This arm links the first two motors of a drone's camera gimbal. The datum is the camera ball's centre, y forward, z up.

- The pan motor's turning face looks down at z = 83, on a vertical axis at y = −18.5. The turning case is 34 mm across. A fixed 43 mm skirt ends 9.5 mm above that face.
- The roll motor's fixed face looks back at y = −87.5, on the y axis. The motor is 35 mm across and reaches forward to y = −67.5.
- Both have M2.5 threads on a 22 mm circle and 7 mm hollow shafts. Leads run from the pan shaft to the roll shaft and to the roll motor's plug, 11.5 mm off its axis, which needs an 8 mm hole.
- The camera's yoke sweeps a 67.5 mm radius. Its hub, 45 mm across, lies flat on the roll motor's front at y = −67.5. A 3 mm pin, 19 mm below the roll axis, stands 4 mm back from the hub and needs stops just beyond ±40°.

It carries 0.6 kg while rotors shake at 37 to 70 Hz. 200 a year.

The leads must be covered and the picture must not shake, so the arm is a stiff hollow body. A356 is some forty times stiffer than printed nylon. Investment casting round a soluble core makes the bent inner passage in one piece; only the two motor seats are milled, and the arm is painted.

A bar of 24 × 11.8 mm runs back from the pan axis, turns down on a 55 mm radius and ends behind the roll motor. Its vertical part keeps about 20 mm from the yoke's sweep.

At each end is a drum with a 2.5 mm web for the motor's screws. Each web has a 9 mm hole on the axis for the shaft's leads and an 8 mm hole beside it, which in the roll drum passes the motor's plug. The drums are open behind, so that leads and plug can be reached before a cap closes them.

The upper rim rises 9 mm and stops 0.5 mm under the fixed skirt. The roll drum is bored to 42 mm, not close to the motor, since the pin runs in that space. Two cast stops limit it.

The part in CadQuery (millimetres):

```python
"""Pan arm. The pan drum, the hollow bar behind the ball, and the roll motor's barrel."""

import math
import cadquery as cq

CLEAR = {2: 2.4, 2.5: 2.9, 3: 3.4, 4: 4.5}  # clearance holes, by thread
BALL_AT = (0, 18.5, 166)
GM_D = 35
GM_H = 20
GM_BOLTS_R = 11
GM_PLUG_R = 11.5
LEAD_HOLE = 8
SHAFT_WAY = 9
CAP_D = 36
CAP_T = 2.5
WEB_T = 2.5
BARREL_DEPTH = 12
PILOT_H = 1
NECK_OD, NECK_BORE, PAN_FACE_Z, PAN_SKIRT = 43, 39, 249, 9
BAR_W, BAR_BEND, BAR_WALL = 24, 55, 2
ROLL_OD = 45
ROLL_BORE = 42
ROLL_RANGE = 40
YOKE_OUT = 67.5


def circle_of(radius, count=4, start=45):
    return [(radius * math.cos(a := math.radians(start + 360 * k / count)), radius * math.sin(a)) for k in range(count)]


def half_section(outside):
    """What is revolved about Z to give a turned piece."""
    points = [(d / 2, z) for d, z in outside]
    return cq.Workplane("XZ").polyline([*points, (0, outside[-1][1]), (0, outside[0][1])]).close()


PAN_SEAT = cq.Plane(origin=(0, -BALL_AT[1], PAN_FACE_Z - BALL_AT[2]), xDir=(0, -1, 0), normal=(0, 0, 1))
ROLL_SEAT = cq.Plane(origin=(0, -YOKE_OUT - GM_H, 0), xDir=(0, 0, 1), normal=(0, 1, 0))
GM_BOLTS = circle_of(GM_BOLTS_R)


def cap_room(depth):
    """The seat of a barrel's cap, which runs out behind; the motor stands on z = 0."""
    return [(CAP_D + 0.5, -depth - 4), (CAP_D + 0.5, CAP_T - depth)]


def motor_room(bore, skirt, depth):
    """What is cored from a barrel for a motor: the cap's seat, the cable room round four bosses, the web's two holes, and the motor's own room."""
    room = half_section([*cap_room(depth), (CAP_D - 2, CAP_T - depth), (CAP_D - 2, -WEB_T), (SHAFT_WAY, -WEB_T), (SHAFT_WAY, PILOT_H), (bore, PILOT_H), (bore, skirt + 4)]).revolve(360, (0, 0, 0), (0, 1, 0))
    bosses = cq.Workplane("XY", origin=(0, 0, CAP_T - depth)).pushPoints(GM_BOLTS).circle(3).extrude(depth - CAP_T)
    lead = cq.Workplane("XY", origin=(GM_PLUG_R, 0, PILOT_H)).circle(LEAD_HOLE / 2).extrude(-(WEB_T + PILOT_H))
    return room.cut(bosses).union(lead)


def barrel(outside, skirt, depth):
    return (
        cq.Workplane("XY", origin=(0, 0, -depth))
        .circle(outside / 2)
        .extrude(depth + skirt)
        .faces("<Z")
        .edges()
        .fillet(1.5)
    )


PAN_ARM_SEATS = [(PAN_SEAT, GM_D - 0.9), (ROLL_SEAT, GM_D + 0.1)]  # milled pilots for the pan motor's rotor and the roll motor's stator


def pan_bar(wide, thick, corner):
    """From inside the pan drum, behind the ball, into the roll motor's barrel."""
    top, back = PAN_SEAT.origin.z - BARREL_DEPTH / 2, ROLL_SEAT.origin.y - BARREL_DEPTH / 2
    start, inset = PAN_SEAT.origin.y - 13, 13
    spine = (
        cq.Workplane("YZ")
        .moveTo(start, top)
        .lineTo(back + BAR_BEND, top)
        .tangentArcPoint((back, top - BAR_BEND), relative=False)
        .lineTo(back, inset)
    )
    section = cq.Sketch().rect(wide, thick).vertices().fillet(corner)
    return cq.Workplane("XZ", origin=(0, start, top)).placeSketch(section).sweep(spine)


def pan_arm_skin():
    return (
        cq.Workplane(obj=barrel(NECK_OD, PAN_SKIRT, BARREL_DEPTH).val().moved(PAN_SEAT.location))
        .union(barrel(ROLL_OD, GM_H - 0.5, BARREL_DEPTH).val().moved(ROLL_SEAT.location))
        .union(pan_bar(BAR_W, BARREL_DEPTH - 0.2, 3))
    )


def pan_arm_core():
    # roll stops
    stops = (
        cq.Workplane(ROLL_SEAT)
        .workplane(offset=GM_H - 0.5)
        .polarArray(20, 180 - (ROLL_RANGE + 13), 2 * (ROLL_RANGE + 13), 2)
        .rect(4, 3)
        .extrude(-6)
    )
    return (
        pan_bar(BAR_W - 2 * BAR_WALL, BARREL_DEPTH - CAP_T - WEB_T, 1.5)
        .union(motor_room(NECK_BORE, PAN_SKIRT, BARREL_DEPTH).val().moved(PAN_SEAT.location))
        .union(motor_room(ROLL_BORE, GM_H, BARREL_DEPTH).val().moved(ROLL_SEAT.location))
        .cut(stops)
    )


arm = pan_arm_skin().cut(pan_arm_core())
for seat, pilot in PAN_ARM_SEATS:
    arm = arm.cut(cq.Workplane(seat).circle(pilot / 2).extrude(PILOT_H))
    arm = arm.cut(cq.Workplane(seat).pushPoints(GM_BOLTS).circle(CLEAR[2.5] / 2).extrude(-BARREL_DEPTH))

result = arm
```
